- Job: join the lower ends of a lift carriage's two side plates, so that a side push on one is shared by both.
- Datum: the axis of the central lift ram, at floor level with the carriage down; x across, y forward, z up.
- Side plates: inner faces at x −253 and +253, reaching forward to about y 145 at this height.
- Ram: front face at y 55. A measuring wire runs upright at y 155.
- A sensor's case below reaches z 240, and the wire's outlet on top of it z 260, from y 147 forward. The carriage's lower beam starts at z 485.
- A guide roller at z 222 pushes either plate sideways with 34 kN, on picks to the left or right.
- The carriage moves up and down with everything near the ram standing close by.
- 200 a year.

Half the push, 17 kN, has to cross to the other plate, and as the roller sits lower than any free space for a tie, it also twists the joint. So the tie needs bending strength as well as area.

A rectangular S355 tube, 60 × 120 × 8, fits between ram and wire at y 70 to 130, with 15 and 25 free, and 17 to the wire's outlet when the carriage is down. Its middle lies at z 312, as low as the sensor allows with 12 to spare, because each millimetre higher lengthens the lever. That lever is 90 mm: 34 × 0.09 = 3.1 kN m, about 46 MPa with the tall side upright. The 17 kN along it adds 7 MPa.

The tube is sawn square to 506 mm and welded round both ends to the plates. This closes it, so a 7 mm hole in the middle of the front wall vents it.

CAD program (build123d, mm):

```python
"""Cheek tie. It passes in front of the free lift ram and behind the draw wire.

The origin lies on the floor, 1,570 behind the ram's axis: y 1670 here is y 100 in the brief.
"""

from build123d import *

RAIL, RAIL_GAP = (174, 66, 25), 8
MAST_HALF = 510
OUTER_X, MIDDLE_X, INNER_X, CHEEK_X = (MAST_HALF - k * (RAIL[1] + RAIL_GAP) for k in range(4))
CHEEK_T = 35
CHEEK_TIE = (60, 120, 8, 16)
CHEEK_TIE_AT = (1670, 312)
VENT_D = 7  # lets the air out of a tube that is welded shut
CUT = Mode.SUBTRACT
STAND = (Align.CENTER, Align.CENTER, Align.MIN)
X = Vector(1, 0, 0)
Y = Vector(0, 1, 0)


def facing(point, way, across=None):
    """A place at the point with its z along way."""
    return Plane(point, across or (Y if abs(way.X) > 0.9 else X), way).location


def drum(places, d, z0, z1, mode=Mode.ADD):
    """A cylinder from z0 to z1 at each place."""
    with Locations(*[place * Pos(0, 0, min(z0, z1)) for place in (places if isinstance(places, list) else [places])]):
        Cylinder(d / 2, abs(z1 - z0), align=STAND, mode=mode)


def tube_section(plane, width, depth, wall, r):
    with BuildSketch(plane) as sketch:
        RectangleRounded(width, depth, r)
        RectangleRounded(width - 2 * wall, depth - 2 * wall, r - wall, mode=CUT)
    return sketch.sketch


middle = Vector(0, *CHEEK_TIE_AT)
with BuildPart() as part:
    extrude(tube_section(Plane(middle, Y, X), *CHEEK_TIE), CHEEK_X - CHEEK_T, both=True)
    drum(facing(middle, Y), VENT_D, 0, CHEEK_TIE[0], CUT)

result = part.part
```
